- Links a small action camera to a clamp on a rover's mast, so that the camera can be tilted and panned by hand.
- Datum: the tilt axis, which is level.
- Clamp end: three fingers, 3 mm thick and 15 mm broad, 3.2 mm apart, on the tilt axis.
- Camera end: the camera has two such fingers, on an upright pan axis. Its middle is 25 mm beyond that axis; it weighs 60 g and measures 31 × 22 × 49 mm.
- All fingers have round ends and are bored for M5. Thumb screws are M5 × 20, with nuts 8 mm across flats.
- Load: bumps of 5 g.
- Weather: rain, sun, dust. Yearly need: three.

Tilt and pan need two finger joints square to each other, with as little length between them as the fingers allow. Each joint needs 8.5 mm from its axis to the root, so that the mating round ends can turn. With a 4 mm web between the roots, the axes come 21 mm apart.

The clamp end has two fingers, to mesh with three. The camera end has three, to take the camera's two, and a hexagonal pocket below for the nut. That joint's middle sits 12 mm above the tilt axis, so the web is cranked: 15 mm wide and 27 high.

At 5 g the camera pulls with 3 N, 46 mm from the tilt axis. That is 138 N mm on a web of 40 mm³, 3.5 MPa, far below what nylon bears.

Fingers in two directions would take several set-ups to mill. Printed from PA12 powder the link needs no supports, and the fingers flex enough to grip.

The model, in CadQuery:

```python
"""Side link. Cranked, with its two knuckles square to each other."""

import math

import cadquery as cq

PRONG_D, PRONG_T, PRONG_GAP, PRONG_REACH = 15, 3, 3.2, 8.5  # action-camera mount, M5
PRONG_HALF = 1.5 * PRONG_T + PRONG_GAP
CRANK = (-21, 12)


def case_outline(plane, offset, width, back):
    """Round about the screw, square toward the finger's root."""
    r = width / 2
    return (
        cq.Workplane(plane)
        .workplane(offset=offset)
        .moveTo(back, -r)
        .lineTo(0, -r)
        .threePointArc((-r, 0), (0, r))
        .lineTo(back, r)
        .close()
    )


def prongs(body, at, count, reach=PRONG_REACH + 1):
    """Fingers about the plane's z, rooted toward its +x; three have a pocket for the nut on -z."""
    pitch = PRONG_T + PRONG_GAP
    for k in range(count):
        offset = (k - (count - 1) / 2) * pitch - PRONG_T / 2
        body = body.union(case_outline(at, offset, PRONG_D, reach).extrude(PRONG_T))
    if count == 3:
        body = body.union(nut_pocket(at, PRONG_HALF))
    screw = cq.Workplane(at).circle(5.3 / 2).extrude(PRONG_HALF, both=True)
    return body.cut(screw)


def nut_pocket(at, face):
    return (
        cq.Workplane(at)
        .workplane(offset=-face - 4)
        .circle(13 / 2)
        .polygon(6, 8.2 / math.cos(math.pi / 6))
        .extrude(4)
    )


CRANK_HEAD = cq.Plane((CRANK[0], 0, CRANK[1]), (1, 0, 0), (0, 0, 1))

x, z = CRANK
link = (
    cq.Workplane("XY")
    .box(-x - 2 * PRONG_REACH, PRONG_D, z + PRONG_HALF + PRONG_D / 2, centered=(False, True, False))
    .translate((x + PRONG_REACH, 0, -PRONG_D / 2))
)
link = prongs(link, cq.Plane((0, 0, 0), (-1, 0, 0), (0, 1, 0)), 2)
link = prongs(link, CRANK_HEAD, 3)

result = link
```
